- Carries an idler gear between the floor plate and the roof of a robot's gear case. It doesn't turn.
- Datum: the floor plate's upper face, on the axle's centre line.
- Below: a blind hole in the plate, Ø40, 22 mm deep.
- Gear: runs from 8 to 42 above the datum, on two 6010 ball bearings (bore 50, width 16) with a 2 mm shim between them. The lower inner ring needs a shoulder.
- Above: a loose Ø50 spacer ring, then the roof's face at 52, with a Ø50 bore that ends at 77.
- The roof is lowered over the axle blind, with the gear in place.
- Load: the two meshes push the same way, 2 × 2.85 kN at the motor's peak.
- Bathed in grease; 120 a year.

5.7 kN is a light load for a 50 mm axle. Even if the plate held it alone, the Ø40 root would see 5,700 × 25 / 6,283 = 23 MPa. Plain C45, turned from bar and left soft, is enough; what matters is that gear and roof line up.

The bearings' seat and the top spigot are therefore turned in one chucking. The seat is Ø50 and the top 49.96, so the roof finds it with 0.04 of play. The top ends at 74, which is 3 short of the bore's floor, and its edge has a lead-in.

The lower spigot is 40.03 and is pressed 20 into the plate. Above it a Ø58 collar, 8 high, sits on the plate, sets the gear's height and shoulders the lower bearing's inner ring. No thread or circlip is needed, because roof and spacer shut the bearings in.

The part in CadQuery (millimetres):

```python
"""Idler axle. z = 0 is its lower end, 20 below the floor plate's upper face."""

import cadquery as cq

LEAD = 0.8
SLIP = 0.04
TIGHT = 0.03
HEAD_Z = 350
J1_GEAR_Z = 358
J1_GEAR_W = 34

axle = (
    cq.Workplane("XY")
    .circle((40 + TIGHT) / 2)
    .extrude(20)
    .faces(">Z")
    .workplane()
    .circle(58 / 2)
    .extrude(J1_GEAR_Z - HEAD_Z)
    .faces(">Z")
    .workplane()
    .circle(50 / 2)
    .extrude(J1_GEAR_W)
    .faces(">Z")
    .workplane()
    .circle((50 - SLIP) / 2)
    .extrude(32)
)

# a lead-in on both ends and on both edges of the collar
axle = axle.faces("<Z or >Z").edges().chamfer(LEAD)
axle = axle.edges(cq.selectors.RadiusNthSelector(-1)).chamfer(LEAD)

result = axle
```
